- Drives the dose wheel's gear from a small geared stepper motor.
- Gear: acetal, 116 teeth, module 0.8, 20° pressure angle. Centre distance 54.4 mm.
- Heights from the motor's mounting face: frame floor up to 2.5 mm; gear teeth from 4.2; a disc on the gear covers the mesh from 10.4 upward.
- Motor shaft: 5 mm, with two flats 3 mm apart from 4 to 10 mm.
- Motor torque 0.034 N m, up to 15 rpm, running mostly one way.
- Indoors, dry, no relubrication.
- 20,000 a year.

The centre distance leaves 2 x 54.4/0.8 - 116 = 20 teeth, a pitch diameter of 16 mm. Moulded PA6 suits the light load and runs well against acetal, better than acetal on itself.

At the pitch line the motor gives 0.034/0.008 = 4.3 N. Over a 5.8 mm face that is about 4.3/(5.8 x 0.8 x 0.32) = 3 MPa at the tooth root, which nylon carries easily.

The pinion is 6 mm long, the full length of the shaft's flats. The bore is 0.05 mm tight across them, so it presses on. The gear's disc, 0.4 mm above, stops it from creeping off.

A ring groove 3 mm deep in one end separates hub from teeth. It leaves a rim of 1.5 mm under the upper half of the teeth, so they don't sink there. The lower half stands on solid nylon, 4.5 mm from bore to root, and may sink a little. Even if only the upper 3 mm bear, the root sees 4.3/(3 x 0.8 x 0.32) = 6 MPa, which is still light. Teeth are thinned for 0.22 mm of backlash in the pair.

The model, in CadQuery:

```python
"""Wheel pinion. z = 0 is its end toward the motor, 4 mm above the motor's mounting face; z points away from the motor."""

import math
import cadquery as cq

TIGHT = 0.05
GEAR_MODULE = 0.8
BACKLASH = 0.22
WHEEL_PINION_TEETH = 20


def polar(r, angle):
    return (r * math.cos(math.radians(angle)), r * math.sin(math.radians(angle)))


def gear_outline(count):
    """Involute teeth of 20 degrees, tooth 0 on +x, each from the root before it to the root after it."""
    pitch_r, press = GEAR_MODULE * count / 2, math.radians(20)
    base, root, tip = pitch_r * math.cos(press), pitch_r - 1.25 * GEAR_MODULE, pitch_r + GEAR_MODULE

    def involute(r):
        a = math.acos(min(base / r, 1))
        return math.tan(a) - a

    def half(r):
        return math.degrees((math.pi * GEAR_MODULE - BACKLASH) / (4 * pitch_r) + involute(pitch_r) - involute(r))

    outline = cq.Workplane("XY").moveTo(*polar(root, half(base) - 360 / count))
    for k in range(count):
        middle = 360 * k / count
        up, down = ([polar(r, middle + side * half(r)) for r in (base, pitch_r, tip)] for side in (-1, 1))
        outline = (
            outline.lineTo(*polar(root, middle - half(base)))
            .lineTo(*up[0])
            .threePointArc(up[1], up[2])
            .lineTo(*down[2])
            .threePointArc(down[1], down[0])
            .lineTo(*polar(root, middle + half(base)))
        )
    return outline.close()


groove = (
    cq.Workplane("XZ")
    .polyline([(4.3, 6), (4.4, 3), (5.4, 3), (5.5, 6)])
    .close()
    .revolve(360, (0, 0, 0), (0, 1, 0))
)

# for the stepper's 5 mm shaft with flats 3 apart
bore = (
    cq.Workplane("XY")
    .circle(2.5 - 0.04)
    .extrude(6)
    .intersect(cq.Workplane("XY").rect(6, 3 - TIGHT).extrude(6))
)

pinion = gear_outline(WHEEL_PINION_TEETH).extrude(6).cut(groove).cut(bore)

result = pinion
```
